A child opens this battery cover at every charge of a small toy quadcopter, by hand. Heights are from the floor, x and y from the toy's axis, in mm.

The opening in the hub's floor is 21.8 wide, from x -16.2 forward, with its underside at 7. The hub's front is open too, from x 20.8 to 25.2, 25.6 wide, up to height 30, and the cover closes it. Along both sides run rails with inner edges at y ±9.95, undersides at 8.05 and tops at 8.95. They end at x 17.3 and are broken from x -7.4 to -4.0. Toward the rear their undersides slope down from x -10.2, reach 7.9 at x -13.2 and stay at that height, to take up the shut cover's play. Behind the opening, a ridge 0.8 high stands on a floor at 7.7, centred at x -21.3.

The cover carries a cell, 33 x 17, centred at x 0.7 with its underside at 9.5. A knock pulls it down with 11 N, its own mass included. It should slide toward +x and drop away, and must not open by itself. We need 100,000 a year.

Four hooks over the rails carry the 11 N. They stand at x -14.2 and 15.7, almost evenly about the cell, so each takes 2.75 N. With a leg of 1.6 x 1.0 mm and a lever of 1.1 mm, the stress is about 13 MPa, which polypropylene bears easily. After 8 mm of travel the rear hooks meet the break in the rails, the front ones have passed their ends, and the cover drops.

I mould it in one piece with its end cap. Notches in the plate under the hooks let the tool form their undersides without slides.

A tongue 10 mm wide and 0.9 thick snaps over the ridge. Its barb has a 60° face, so a firm push frees it; I expect about 10 N. Three ribs on the 0.8 mm plate carry the cell at its height and stiffen the plate. A shallow dish with three small ribs gives the thumb a hold. A bar crosses the underside near the rear.

The model, in build123d:

```python
"""Hatch."""

from functools import cache
from math import radians, tan
from build123d import *

WALL = 0.7
DRAFT = 1.0
LONG_DRAFT = 0.6  # on ribs, bosses and deep tubes
PLAY = 0.1
SLIDE = 0.25  # play where two mouldings slide or locate
HUB_BOTTOM = 7.0
SEAM = 30.0
PIP_D = 1.0
BOX_L, BOX_W, BOX_CORNER, BOX_EDGE, CAP_X = 50.4, 25.6, 2.0, 1.2, 20.8
BAY_X, BAY_W = -16.2, 21.8
HATCH_T = 0.8
HATCH_GAP = 0.2
HOOK_XS, HOOK_L, HOOK_REACH = (-14.2, 15.7), 1.6, 1.0
HOOK_T = 1.0
RAIL_T = 0.9
RAIL_LEAD = 0.3
TONGUE_W, TONGUE_L, TONGUE_T, TONGUE_Z = 10.0, 7.7, 0.9, 8.55
RIDGE_X, RIDGE_H, BARB, BARB_ANGLE = -21.3, 0.8, 0.7, 60  # the barb lets go at about 10 N, and at 5 N with no cell in
BAR_X, BAR_W, BAR_L, BAR_H = -15.0, 1.6, 15.6, 3.0
THUMB_X, THUMB_SIZE, THUMB_DEPTH, THUMB_PITCH, THUMB_RIB = 15.2, (7.6, 13.0), 0.25, 3.3, (1.0, 8.6, 0.6)
CELL_SIZE, CELL_X, CELL_Z = (33.0, 17.0, 7.5), 0.7, 9.5
RUNNER_YS = (-6.0, 0.0, 6.0)


def lean(height, draft=DRAFT):
    """How far a drafted wall moves over that height."""
    return abs(height) * tan(radians(draft))


def outline(*corners, on=Plane.XZ):
    """A sketch through the corners; a third number rounds that corner."""
    with BuildSketch(on) as sketch:
        Polygon(*[c[:2] for c in corners], align=None)
        for u, v, *radius in corners:
            if radius and radius[0] > 0:
                fillet(sketch.vertices().sort_by_distance((u, v, 0))[0], radius[0])
    return sketch.sketch


def pin(d, root, tip, draft=LONG_DRAFT, lead=0.0):
    """A drafted round boss or hole about Z, d across at its root; lead chamfers its tip."""
    r = d / 2 - lean(tip - root, draft)
    end = [(r, tip - lead * (1 if tip > root else -1)), (r - lead, tip)] if lead else [(r, tip)]
    with BuildPart() as part:
        revolve(outline((0, root), (d / 2, root), *end, (0, tip)))
    return part.part


def block(x0, x1, y0, y1, root, tip, draft=LONG_DRAFT, corner=0.0):
    """A drafted rib, pad or pocket that has those sizes at its root."""
    way = 1 if tip > root else -1
    with BuildPart() as part:
        with BuildSketch(Plane(origin=((x0 + x1) / 2, (y0 + y1) / 2, root), x_dir=(1, 0, 0), z_dir=(0, 0, way))) as plan:
            Rectangle(abs(x1 - x0), abs(y1 - y0))
            if corner:
                fillet(plan.vertices(), corner)
        extrude(amount=abs(tip - root), taper=draft)
    return part.part


@cache
def box_body(inset):
    """The battery box, whose +X end is the hatch's cap."""
    with BuildPart() as part:
        add(block(inset - BOX_L / 2, BOX_L / 2 - inset, inset - BOX_W / 2, BOX_W / 2 - inset, SEAM, HUB_BOTTOM + inset, DRAFT, BOX_CORNER - inset))
        fillet(part.faces().sort_by(Axis.Z)[0].edges(), BOX_EDGE - inset)
    return part.part


def cap_joint(gap=0.0):
    """The drafted plane between hub and cap; it looks at the cap."""
    return Plane(origin=(CAP_X + gap, 0, SEAM), z_dir=(1, 0, -lean(1)))


def hook_places():
    return [(x, hand) for x in HOOK_XS for hand in (1, -1)]


RAIL_TOP = HUB_BOTTOM + HATCH_T + SLIDE + RAIL_T
CELL_END = CELL_X + CELL_SIZE[0] / 2
HATCH_TOP = HUB_BOTTOM + HATCH_T
HATCH_Y = BAY_W / 2 - HATCH_GAP
HATCH_X = BAY_X + HATCH_GAP


def hook_windows():
    """The notches through which the cavity forms the undersides of the hooks."""
    return [block(x - HOOK_L / 2, x + HOOK_L / 2, hand * (HATCH_Y - HOOK_REACH), hand * (HATCH_Y + HATCH_GAP), HUB_BOTTOM, RAIL_TOP, 0)
            for x, hand in hook_places()]


@cache
def make_hatch():
    with BuildPart() as hatch:
        add(box_body(0))
        add(box_body(WALL), mode=Mode.SUBTRACT)
        split(bisect_by=cap_joint(HATCH_GAP))
        split(bisect_by=Plane.XY.offset(SEAM - HATCH_GAP), keep=Keep.BOTTOM)
        add(block(HATCH_X, BOX_L / 2 - 2 * BOX_EDGE, -HATCH_Y, HATCH_Y, HUB_BOTTOM, HATCH_TOP, 0))
        lead = outline((HATCH_X, HATCH_TOP - RAIL_LEAD), (HATCH_X + 2 * RAIL_LEAD, HATCH_TOP), (HATCH_X, HATCH_TOP))
        extrude(lead, BAY_W / 2, both=True, mode=Mode.SUBTRACT)  # leads the plate under the rails
        for x, hand in hook_places():  # hooks
            add(block(x - HOOK_L / 2, x + HOOK_L / 2, hand * (HATCH_Y - HOOK_REACH - HOOK_T), hand * HATCH_Y, HATCH_TOP, RAIL_TOP + HOOK_T, 0))
        add(hook_windows(), mode=Mode.SUBTRACT)
        tip, top, heel = HATCH_X - TONGUE_L, TONGUE_Z + TONGUE_T, RIDGE_X - RIDGE_H / 2 - PLAY / 2
        drop = TONGUE_Z - (HUB_BOTTOM + WALL + RIDGE_H - BARB)
        tongue = outline((HATCH_X, HATCH_TOP - RAIL_LEAD), (HATCH_X + 3 * TONGUE_T, HATCH_TOP - RAIL_LEAD), (HATCH_X + TONGUE_T, top), (tip, top), (tip, TONGUE_Z), (tip + 1.5 * drop, TONGUE_Z - drop),
                         (heel - drop / tan(radians(BARB_ANGLE)), TONGUE_Z - drop), (heel, TONGUE_Z), (HATCH_X, TONGUE_Z))
        extrude(tongue, TONGUE_W / 2, both=True)  # snap tongue
        for y in RUNNER_YS:  # runners carry the cell and stiffen the plate
            runner = outline((HATCH_X + WALL, HATCH_TOP), (CELL_END + 2 * WALL, HATCH_TOP), (CELL_END, CELL_Z), (HATCH_X + 4 * WALL, CELL_Z), on=Plane.XZ.offset(y))
            extrude(runner, WALL / 2, both=True)
        bar = outline((-BAR_L / 2, HUB_BOTTOM), (BAR_L / 2, HUB_BOTTOM), (BAR_L / 2 - lean(BAR_H, 5), HUB_BOTTOM - BAR_H, BAR_H / 2),
                      (lean(BAR_H, 5) - BAR_L / 2, HUB_BOTTOM - BAR_H, BAR_H / 2), on=Plane.YZ.offset(BAR_X))
        extrude(bar, BAR_W / 2, both=True)
        with BuildSketch(Plane.XY.offset(HUB_BOTTOM)):
            with Locations((THUMB_X, 0)):
                SlotOverall(THUMB_SIZE[1], THUMB_SIZE[0], rotation=90)
        extrude(amount=THUMB_DEPTH, taper=45, mode=Mode.SUBTRACT)
        width, length, height = THUMB_RIB
        for x in (THUMB_X - THUMB_PITCH, THUMB_X, THUMB_X + THUMB_PITCH):
            add(block(x - width / 2, x + width / 2, -length / 2, length / 2, HUB_BOTTOM + THUMB_DEPTH, HUB_BOTTOM - height, 5, width / 3))
        add(pin(PIP_D, HUB_BOTTOM, HUB_BOTTOM - PIP_D / 4, 30))
    return hatch.part


result = make_hatch()
```
